The link between shoulder and elbow of a 6 kg welding robot, 400 a year. Datum: the lower axis, z up the arm, y left from the robot's middle plane. The upper axis is at z = 614.

Reducer cases bolt on from the left. Lower: flange face at y = −65, 160 mm barrel, sixteen M8 on a 175 mm circle. Upper: y = −100, 124 mm barrel, sixteen M6 on 135 mm. They reach to y = −95 and −128.

A wire feeder swings past, its flank at y = −112, 145 to 405 mm from the upper axis. A 16 mm harness with 41 mm plugs must run up protected. A 16 mm welding cable and a 10 mm gas hose run up the back in two twin clamps, each on one M6 screw.

A plastic cover shuts the upper hub from the right, on four M4 screws: 30 mm fore and aft at z = 644, seated at y = −144, and 28 mm fore and aft at z = 527, seated at y = −162. Each reducer needs a grease outlet on the right, with an M8 plug.

Stop pads, 30 mm across: one on the shoulder at radius 135, 238° from forward, y −74 to −96, 27 kN; one on the elbow at radius 106, 62.5°, y −104 to −126, 10.5 kN. Travel is 90° back to 155° forward, and at the elbow 140° up to 85° down. Peak torque is 1,029 N·m.

The shoulder lifts this link, so it is cast in A356 and tempered; iron would weigh over two and a half times as much. A cored sand casting gives a closed beam with 9 mm walls, which also houses the harness. Two windows, 46 mm wide, let the plugs through.

The beam bows away from the feeder. Its inner face is at y = −128 to −135 through the middle, at least 16 mm clear there, and about 7 mm clear at the lower end of the feeder's swing. The slimmest section is about 112 × 66 mm. Taken as a plain box, the peak torque gives about 13 MPa, and a hit on the lower stop, 27 × 0.135 = 3.6 kN·m, at most 46 MPa.

Each hub is bored for its reducer's barrel, and the screws pass through from the right, on hard washers in counterbores. A rib through each hub stands out of both flanks as the stop lugs. Their faces point at the joint's axis and meet the pads about 3° to 4° past the travel. Pads outside carry hose clamps and harness clips.

The part in CadQuery (millimetres):

```python
"""Lower arm."""

import math
import cadquery as cq


def ring(circle, count, start=0.0, u=0.0, v=0.0):
    """Even spots on a bolt circle."""
    turns = [math.radians(start + 360 * k / count) for k in range(count)]
    return [(u + circle / 2 * math.cos(t), v + circle / 2 * math.sin(t)) for t in turns]


def rounds(d, spots=((0, 0),)):
    """Round outlines."""
    return [[(u, v, d / 2)] for u, v in spots]


def oblong(u0, u1, v0, v1, r):
    """A rounded rectangle, as its corner circles."""
    return [(u1 - r, v0 + r, r), (u1 - r, v1 - r, r), (u0 + r, v1 - r, r), (u0 + r, v0 + r, r)]


def grown(circles, by, u=0.0, v=0.0):
    """An outline offset outward, and moved."""
    return [(a + u, b + v, r + by) for a, b, r in circles]


def bends(circles):
    """The arcs of a band laid anticlockwise round circles (u, v, radius), as (u, v, radius, start, sweep)."""
    normals = [math.atan2(b[1] - a[1], b[0] - a[0]) - math.acos((a[2] - b[2]) / math.dist(a[:2], b[:2])) for a, b in zip(circles, circles[1:] + circles[:1])]
    return [(*c, normals[k - 1], (normals[k] - normals[k - 1]) % math.tau) for k, c in enumerate(circles)]


def on_arc(arc, share):
    u, v, r, start, sweep = arc
    return u + r * math.cos(start + sweep * share), v + r * math.sin(start + sweep * share)


def seat_for(size):
    """The diameter of the seat for a pilot; the boring head ends at 100."""
    return size + MILLED_PLAY * (size > 100)


PITCH = {4: 0.7, 6: 1.0}
CORE = {4: 3.3, 6: 5.0}
CLEAR = {6: 6.6, 8: 9.0}
DRILL_POINT = 140
MILLED_PLAY = 0.04  # seats over 100 are milled to the top of H7, and gauged
LEAD_IN = 0.5
STOCK = 3  # on machined faces of castings
WASHER = {6: (6.4, 12, 1.6), 8: (8.4, 16, 1.6)}  # ISO 7089, 300 HV
MARK_WIDTH, MARK_DEPTH = 6, 4
ARM_LENGTH = 614
J2_BARREL, J2_CASE_CIRCLE = 160, 175
J3_BARREL, J3_CASE_CIRCLE = 124, 135
CASE_BOLTS = 16
J2_SEAM = -65
ARM_ROWS = [
    (0, -121, -41, -104, 104, 5),
    (90, -142, -60, -87, 89, 5),
    (170, -176, -105, -66, 71, 4.5),
    (260, -198, -130, -55, 62, 4.5),
    (350, -201, -135, -52, 60, 4.5),
    (440, -190, -128, -56, 63, 4.5),
    (530, -167, -104, -71, 75, 5),
    (ARM_LENGTH, -148, -79, -84, 84, 5),
]
ARM_WALL, ARM_HOLLOW = 9, (56, 566)
J3_SEAM = -100
J3_AXIS = (0, ARM_LENGTH)
HARNESS_IN, HARNESS_OUT = [(0, 173, 23), (0, 227, 23)], [(2, 485, 23), (-14, 495, 23)]  # the harness's 41 mm plug passes both
HOSE_CLAMPS, HOSE_CLAMP_X = [(-146, 175), (-164, 362)], -73
HARNESS_CLAMP = (-50, 183)
HARNESS_CLAMP_Y = -100
CLAMP_PAD = (-61, 156, 195)  # its rear end, and its heights
EXIT_CLIP = (-68, 482)
EXIT_CLIP_Y = -180
EXIT_PAD = 20
J2_LUGS, J3_LUGS = (42.5, 148, 124, (-99, -67)), (-33.5, 118, -92, (-128, -101))  # the stop pads meet their radial faces: angle, radius, the back's height, y
ARM_J2_SPOTS = ring(J2_CASE_CIRCLE, CASE_BOLTS, 11.25)
ARM_J3_SPOTS = ring(J3_CASE_CIRCLE, CASE_BOLTS, 11.25, *J3_AXIS)
ARM_J2_PLUG, ARM_J3_PLUG = [(-40, 0)], [(-38, ARM_LENGTH - 12)]
ARM_CAPS = [(-144, [(-30, 644), (30, 644)]), (-162, [(-28, 527), (28, 527)])]


def flat(axis, at):
    """The workplane square to an axis at that level; it is drawn in with the other two coordinates, in their order."""
    return cq.Workplane("YZ", origin=(at, 0, 0)) if axis == "X" else cq.Workplane("XZ", origin=(0, at, 0))


def facing(side, at, u=0.0, v=0.0):
    """A plane for half sections at that level, whose Y points toward the side."""
    sense = 1 if side[0] == "+" else -1
    if side[1] == "X":
        return cq.Plane((at, u, v), (0, 1, 0), (0, 0, -sense))
    return cq.Plane((u, at, v), (1, 0, 0), (0, 0, sense))


def wrap(plane, circles):
    """The outline of circles and the tangents between them, drawn on a workplane."""
    if len(circles) == 1:
        u, v, r = circles[0]
        return plane.moveTo(u, v).circle(r)
    for k, arc in enumerate(bends(circles)):
        start = on_arc(arc, 0)
        plane = plane.lineTo(*start) if k else plane.moveTo(*start)
        plane = plane.threePointArc(on_arc(arc, 0.5), on_arc(arc, 1))
    return plane.close()


def prism(axis, start, end, circles):
    return wrap(flat(axis, start), circles).extrude(start - end if axis == "Y" else end - start).val()


def layered(axis, layers):
    """A ruled solid lofted through layers (level, outline)."""
    return cq.Solid.makeLoft([wrap(flat(axis, at), circles).val() for at, circles in layers], True)


def spun(points, plane):
    """A round piece, from its half section (radius, height)."""
    return cq.Workplane(plane).polyline(points).close().revolve(360, (0, 0, 0), (0, 1, 0)).val()


def point_length(d):
    return d / 2 / math.tan(math.radians(DRILL_POINT / 2))


def holes(side, at, spots, d, depth):
    """Holes that are made from one side, with their mouths at that level, and go through."""
    r, deep = d / 2, depth + 0.5
    return [spun([(0, -deep), (r, -deep), (r, 0.3), (0, 0.3)], facing(side, at, *spot)) for spot in spots]


def taps(side, at, spots, d, depth):
    """Blind threads, with the drill's core below them."""
    r, core, deep = d / 2, CORE[d] / 2, depth + 2 * PITCH[d]
    points = [(0, -deep - point_length(2 * core)), (core, -deep), (core, -depth), (r, -depth), (r, 0.3), (0, 0.3)]
    return [spun(points, facing(side, at, *spot)) for spot in spots]


def seat(side, at, height, outlines):
    """Room that is milled from one side, from its floor up."""
    end = at + height if side[0] == "+" else at - height
    return [prism(side[1], at, end, circles) for circles in outlines]


def fit(side, at, height, d, u=0.0, v=0.0):
    """A bored seat, with a lead-in."""
    r = d / 2
    return [spun([(0, 0), (r, 0), (r, height - LEAD_IN), (r + LEAD_IN + 0.2, height + 0.2), (0, height + 0.2)], facing(side, at, u, v))]


def zero_mark(side, face, start, end):
    """A slot in a link's face. At the axis's zero it lines up with one in the next link, and a gauge drops into both."""
    return seat(side, face + (-MARK_DEPTH if side[0] == "+" else MARK_DEPTH), MARK_DEPTH, [[(*start, MARK_WIDTH / 2), (*end, MARK_WIDTH / 2)]])


def machine(part, *features):
    """Cuts seats and holes from a part."""
    return part.cut(*[solid for feature in features for solid in feature]).clean()


def section(x, y0, y1, z0, z1, n, slope):
    """A casting's outline across X: y0 to y1 wide at the parting z = 0, z0 to z1 high; n = 2 is an ellipse, 6 nearly square. Both halves lean in by slope."""
    y, half, edges = (y0 + y1) / 2, (y1 - y0) / 2, []
    for high in (z1, z0):
        lean = min(slope * abs(high), 0.6 * half)
        turns = [k * math.pi / 400 for k in range(401)]
        rise = [math.sin(t) ** (2 / n) if 0 < k < 400 else 0 for k, t in enumerate(turns)]
        fine = [cq.Vector(x, y + (half - lean * r) * math.copysign(abs(math.cos(t)) ** (2 / n), math.cos(t)), high * r) for t, r in zip(turns, rise)]
        run = [0]
        for a, b in zip(fine, fine[1:]):
            run.append(run[-1] + (b - a).Length)
        points = [fine[0]]
        for k in range(1, 16):
            s = run[-1] * k / 16
            i = max(j for j, length in enumerate(run) if length <= s)
            points.append(fine[i] + (fine[i + 1] - fine[i]) * ((s - run[i]) / (run[i + 1] - run[i])))
        points.append(fine[-1])
        ways = [cq.Vector(0, -lean, sense * high).normalized() * (run[-1] / 16) for sense in (1, -1)]
        edges.append(cq.Edge.makeSpline(points, tangents=ways, parameters=list(range(17)), scale=False))
    return cq.Wire.assembleEdges(edges)


def hub_end(row, sense):
    """Rows that close a link round a joint axis along Y, from the tip of the hub to the row on that axis."""
    x, y0, y1, z0, z1, n = row
    y, out = (y0 + y1) / 2, []
    for f in (0.12, 0.2, 0.3, 0.4, 0.5, 0.6, 0.7, 0.8, 0.87, 0.93, 0.97):
        reach = math.sqrt(1 - f * f)
        wide = (1 - reach**8) ** (1 / 8)
        out.append((x + sense * z1 * reach, y + (y0 - y) * wide, y + (y1 - y) * wide, z0 * f, z1 * f, 2 + (n - 2) * f**0.5))
    return out if sense < 0 else out[::-1]


def even(rows, step=20):
    """Rows at even steps, on curves that pass through the given ones and never overshoot them."""
    steps = [math.hypot(b[0] - a[0], max(abs(v - u) for u, v in zip(a[1:5], b[1:5]))) for a, b in zip(rows, rows[1:])]
    rates = [[(v - u) / h for u, v in zip(a, b)] for a, b, h in zip(rows, rows[1:], steps)]
    slopes = [rates[0], *([2 * p * q / (p + q) if p * q > 0 else 0 for p, q in zip(a, b)] for a, b in zip(rates, rates[1:])), rates[-1]]
    out, count = [], max(round(sum(steps) / step), 8)
    for i in range(count):
        s, k = i * sum(steps) / (count - 1), 0
        while k < len(steps) - 1 and s > steps[k]:
            s, k = s - steps[k], k + 1
        t, h = s / steps[k], steps[k]
        out.append([(1 + 2 * t) * (1 - t) ** 2 * a + t * (1 - t) ** 2 * h * p + t * t * (3 - 2 * t) * b + t * t * (t - 1) * h * q for a, b, p, q in zip(rows[k], rows[k + 1], slopes[k], slopes[k + 1])])
    return out


def between(rows, start, end, wall):
    """The rows of the room inside, from start to end."""
    fine = even(rows, 1)
    marks = [start + (end - start) * k / 11 for k in range(12)]
    inside = [min(fine, key=lambda row: abs(row[0] - x)) for x in marks]
    return [(x, y0 + wall, y1 - wall, z0 + wall, z1 - wall, n) for x, (_, y0, y1, z0, z1, n) in zip(marks, inside)]


def flowing(rows):
    """A smooth solid along Z through rows, parted at x = 0."""
    upright = cq.Location(cq.Plane((0, 0, 0), (0, 0, 1), (-1, 0, 0)))
    return cq.Solid.makeLoft([section(*row, math.tan(math.radians(2))).moved(upright) for row in rows])


def block(x0, x1, y0, y1, z0, z1):
    return cq.Solid.makeBox(x1 - x0, y1 - y0, z1 - z0, cq.Vector(x0, y0, z0))


def arm_skin():
    return flowing(even(hub_end(ARM_ROWS[0], -1) + ARM_ROWS + hub_end(ARM_ROWS[-1], 1)))


def stop_lugs(axis_z, angle, radius, back, across):
    """A rib through a hub, which stands out of both flanks; its ends' faces point at the joint's axis."""
    slope, reach, tip_width = math.tan(math.radians(angle)), radius * math.cos(math.radians(angle)), math.copysign(12, back)
    rows = [(0, 0, back), (0.75 * reach, 0.75 * reach * slope, 0.98 * back), (reach, reach * slope, reach * slope + tip_width)]
    layers = [(x, oblong(across[0] + 0.02 * x, across[1] - 0.02 * x, *sorted((axis_z + face, axis_z + rear)), 2)) for x, face, rear in rows]
    return layered("X", [(-x, outline) for x, outline in layers[:0:-1]] + layers)


def arm_body():
    """The lower arm as its pattern shapes it, parted at x = 0; the hubs' inner faces carry drafted stock."""
    body = arm_skin()
    for seam, z0, z1 in ((J2_SEAM, -120, 135), (J3_SEAM, 500, 720)):
        inner = (
            cq.Workplane("XY", origin=(0, 0, z0))
            .polyline([(-120, seam + 2), (0, seam + 5), (120, seam + 2), (120, 0), (-120, 0)])
            .close()
            .extrude(z1 - z0)
        )
        body = body.cut(inner.val()).clean()
    body = body.fuse(stop_lugs(0, *J2_LUGS), stop_lugs(ARM_LENGTH, *J3_LUGS)).clean()
    body = body.fuse(*[spun([(0, -30), (15, -30), (11, STOCK), (0, STOCK)], facing("-X", HOSE_CLAMP_X, *spot)) for spot in HOSE_CLAMPS]).clean()
    rear, low, high = CLAMP_PAD
    body = body.fuse(layered("X", [(at, oblong(HARNESS_CLAMP_Y - 28, HARNESS_CLAMP_Y + STOCK + rise, low - rise, high + rise, 3)) for at, rise in ((rear, 0), (0, 1.5))])).clean()
    x, z = EXIT_CLIP
    return body.fuse(layered("X", [(at, grown(oblong(-STOCK, 19, -EXIT_PAD / 2, EXIT_PAD / 2, 4), rise, EXIT_CLIP_Y, z)) for at, rise in ((x - EXIT_PAD / 2, 0), (0, 1.5))])).clean()


def arm_room():
    """The core of the beam, whose prints leave the harness's two windows."""
    room = flowing(between(ARM_ROWS, *ARM_HOLLOW, ARM_WALL))
    room = room.cut(
        prism("Y", -200, 0, [(0, 0, 101)]),
        prism("Y", -200, 0, [(*J3_AXIS, 79)]),
        block(-99, 99, J2_SEAM - 10, 0, 0, 140),
        block(-99, 99, J3_SEAM - 10, 0, 500, 600),
    ).clean()
    room = room.cut(*[prism("Y", -190, -147, [(x, z, 8), (x, z + 30, 8)]) for x, z in ARM_CAPS[1][1]]).clean()
    room = room.cut(*[prism("X", -90, HOSE_CLAMP_X + 19, [(*spot, 9)]) for spot in HOSE_CLAMPS]).clean()
    return room.fuse(prism("Y", -145, -70, HARNESS_IN), prism("Y", -215, -150, HARNESS_OUT)).clean()


arm = arm_body().cut(arm_room()).clean()
arm = machine(
    arm,
    seat("+Y", J2_SEAM, 6, [[(0, 0, 108), (0, 30, 100)]]),
    fit("+Y", J2_SEAM - 22, 22, seat_for(J2_BARREL)),
    seat("+Y", -104, 17, rounds(144)),
)
arm = machine(
    arm,
    seat("+Y", J3_SEAM, 6, [[(0, ARM_LENGTH, 88), (0, ARM_LENGTH - 14, 86)]]),
    fit("+Y", J3_SEAM - 20, 20, seat_for(J3_BARREL), *J3_AXIS),
    seat("+Y", -129, 9, rounds(112, [J3_AXIS])),
)
arm = machine(
    arm,
    seat("+Y", HARNESS_CLAMP_Y, 2 * STOCK, [oblong(CLAMP_PAD[0] - 5, 4, CLAMP_PAD[1] - 3, CLAMP_PAD[2] + 3, 11)]),
    taps("+Y", HARNESS_CLAMP_Y, [HARNESS_CLAMP], 6, 11),
    taps("+Y", HARNESS_CLAMP_Y, [(HARNESS_CLAMP[0] + 17, HARNESS_CLAMP[1] + 5)], 4, 7.5),
    zero_mark("+Y", J2_SEAM, (102, 0), (110, 0)),
    zero_mark("+Y", J3_SEAM, (-89, ARM_LENGTH), (-83, ARM_LENGTH)),
)
arm = machine(
    arm,
    seat("-Y", -95, 50, rounds(WASHER[8][1] + 1, ARM_J2_SPOTS)),
    holes("-Y", -95, ARM_J2_SPOTS, CLEAR[8], 30),
    seat("-Y", -124, 42, rounds(WASHER[6][1] + 1, ARM_J3_SPOTS)),
    holes("-Y", -124, ARM_J3_SPOTS, CLEAR[6], 24),
    *[seat("-Y", at, 10, rounds(16, spots)) for at, spots in ARM_CAPS],
    *[taps("-Y", at, spots, 4, 9.5) for at, spots in ARM_CAPS],
    seat("-Y", EXIT_CLIP_Y, 2 * STOCK, [grown(oblong(-20, 20, -18, 34, 9), 0, *EXIT_CLIP)]),
    taps("-Y", EXIT_CLIP_Y, [EXIT_CLIP], 6, 11),
)
arm = machine(
    arm,
    seat("-Y", -117, 8, rounds(18, ARM_J2_PLUG)),
    holes("-Y", -117, ARM_J2_PLUG, 8, 13),
    seat("-Y", -144, 10, rounds(18, ARM_J3_PLUG)),
    holes("-Y", -144, ARM_J3_PLUG, 8, 15),
    seat("-X", HOSE_CLAMP_X, STOCK + 1, rounds(30, HOSE_CLAMPS)),
    taps("-X", HOSE_CLAMP_X, HOSE_CLAMPS, 6, 11),
)

result = cq.Workplane(obj=arm)
```
